The back of the pedestal closes the space between two side walls, 1,250 mm apart, from 185 to 1,445 mm above the floor. Inside, a sealed control cabinet 600 wide opens against it, from 260 to 1,020 mm high. Positions below are from the machine's centreline, seen from behind, and from the floor.

- The control panel, 520 x 480, centred at (0, 620), must come out to the rear, past a removable sealed cover.
- Isolator at (-170, 960), reset button at (-80, 960), emergency stop at (0, 960): 22 mm operators to IEC 60947-5-1. The isolator must not turn.
- Mains gland at (-200, 300) and foot switch socket at (200, 300), both M20 x 1.5.
- A welding return socket with an M40 bush at (200, 1150).

It carries no main load but should keep the side walls square. Expect spatter and dust. One per machine, 40 a year.

What settles the thickness here is thread. In 6 mm plate an M6 screw gets six full turns and an M20 x 1.5 gland four, so the cover, gland and foot switch socket need no nuts inside a sealed cabinet. S235 is enough, since the load is small, and the full 1,250 x 1,260 mm plate welded along its edges keeps the side walls square.

All openings are laser-cut in one go, and the threads are tapped after welding, when spatter can no longer spoil them.

The hatch is 540 x 500 mm, which lets the panel out with 10 mm to spare on each side. Hands and wiring pass through, and edges left as cut could slice either, so they are broken by 0.5 mm at 45 degrees on both faces before the wall is welded. Twelve M6 holes run round it, 15 mm outside the edge. They fall within the cabinet's outline, and so open into it. The cover's seal surrounds them, but dust could still get in under the screw heads and along the threads, so the screws need sealing washers.

The three operators have 22.3 mm holes, and the isolator's has a 3.2 mm notch that stops it turning. The return socket's hole is 40.5 mm and lies above the cabinet, so the heavy lead stays out of it.

CAD program (build123d, mm):

```python
"""Rear wall."""

from build123d import *

PLATE = 25  # side walls, and the pads under the legs
LEG_H = 160
LEG_TOP = PLATE + LEG_H
WALL_Y = 650  # outer faces
INNER_Y = WALL_Y - PLATE
WALL_TOP = 1455
SKIN_T = 10  # front wall and top deck
BACK_T = 6
RETURN_AT = (200, 1150)
RETURN_HOLE = 40.5
PANEL_Z = 620
HATCH_W, HATCH_H, HATCH_LAP = 540, 500, 30
HATCH_SCREWS = [(u * (HATCH_W + HATCH_LAP) / 6, v * (HATCH_H + HATCH_LAP) / 6) for u in (-3, -1, 1, 3) for v in (-3, -1, 1, 3) if 3 in (abs(u), abs(v))]
MAINS_AT, PEDAL_AT = (-200, 300), (200, 300)
ISOLATOR_AT, RESET_AT, REAR_STOP_AT, OPERATOR_HOLE = (-170, 960), (-80, 960), (0, 960), 22.3  # IEC 60947-5-1 panel holes
OPERATOR_NOTCH = (3.2, 25.9)
EDGE_BREAK = 0.5  # at 45 degrees, round the hatch: hands and wiring pass through


def through(points, d):
    """Holes of diameter d along z, through all."""
    with Locations(*points):
        Hole(d / 2)


# with the cabinet's hatch
with BuildPart() as wall:
    with BuildSketch():
        Polygon((-INNER_Y, LEG_TOP), (INNER_Y, LEG_TOP), (INNER_Y, WALL_TOP - SKIN_T), (-INNER_Y, WALL_TOP - SKIN_T), align=None)
        with Locations((0, PANEL_Z)):
            RectangleRounded(HATCH_W, HATCH_H, 8, mode=Mode.SUBTRACT)
        with Locations((ISOLATOR_AT[0], ISOLATOR_AT[1] + OPERATOR_NOTCH[1] / 4)):
            Rectangle(OPERATOR_NOTCH[0], OPERATOR_NOTCH[1] / 2, mode=Mode.SUBTRACT)
    extrude(amount=BACK_T)
    hatch_wires = [max(face.inner_wires(), key=lambda wire: wire.length) for face in wall.faces().filter_by(Axis.Z)]  # the other opening so far is the notch
    chamfer([edge for wire in hatch_wires for edge in wire.edges()], EDGE_BREAK)
    through([(x, PANEL_Z + y) for x, y in HATCH_SCREWS], 6)
    through([MAINS_AT, PEDAL_AT], 20)  # M20 x 1.5
    through([ISOLATOR_AT, RESET_AT, REAR_STOP_AT], OPERATOR_HOLE)
    through([RETURN_AT], RETURN_HOLE)

result = wall.part
```
